The control knob of a mains transformer is a phenolic moulding. It needs a core that locks it to the selector's shaft and lets it be removed for service. Distances run back from the shaft's front end.

- The shaft is 5.96 mm in diameter. A flat, 1.5 mm from its axis, covers the first 8 mm.
- An M3 x 6 set screw with a 2 mm flat point presses on that flat, 4.5 mm back. It enters through a 3.4 mm hole in the knob's side.
- A retaining clip on the shaft begins 11 mm back and must stay clear.
- The knob's body measures 20.4 mm across its flutes and closes over the shaft, with its front face 3.5 mm ahead of the shaft's end. Core and knob must never separate.
- Users may apply 1.2 N m against the end stops.
- 3,000 are needed a year, for indoor use.

What matters here is a thread that survives 1.2 N m. The screw's point can resist the flat at only 1 mm from the axis, so it may be pushed out with 1,200 / 1 = 1,200 N. Over half the thread's cylinder that is 1,200 / (3.14 x 3 x 3.25 / 2) = 78 MPa, too much for a thread in phenolic but not for one in brass.

C360 cuts freely and nothing here is bent or riveted, so I turn the part from bar, ream it, then drill and tap one side for the screw.

The outside is a 12.5 mm cylinder, drawn plain but to be knurled in turning, and the knob is moulded round it. It leaves the screw 3.25 mm of thread and the knob about 4 mm of phenolic behind the flutes. The torque loads the joint with only 1,200 / 6.25 / 393 mm² = 0.5 MPa.

At 10 mm long it takes 9.5 mm of shaft and ends 1.5 mm short of the clip. The 6 mm bore leaves 0.04 mm of play, so the knob sits true.

The part in build123d (millimetres):

```python
"""Knob insert. z = 0 is its rear end, 9.5 mm back from the shaft's front end, and z runs forward."""

from build123d import *

UP = (Align.CENTER, Align.CENTER, Align.MIN)
INSERT_D = 12.5
INSERT_L = 10
SET_SCREW_D = 3
SHAFT_D = 6


def turned(*steps, start=0, bore=0):
    """A round piece from (diameter, length) steps, upward from start."""
    with BuildPart() as piece:
        for d, length in steps:
            with Locations((0, 0, start)):
                Cylinder(d / 2, length, align=UP)
            start += length
        if bore:
            Hole(bore / 2, 100)
    return piece.part


with BuildPart() as insert:
    add(turned((INSERT_D, INSERT_L), bore=SHAFT_D))
    with Locations(Pos(0, 0, INSERT_L / 2) * Rot(0, -90, 0)):
        Cylinder(SET_SCREW_D / 2, INSERT_D, align=UP, mode=Mode.SUBTRACT)

result = insert.part
```
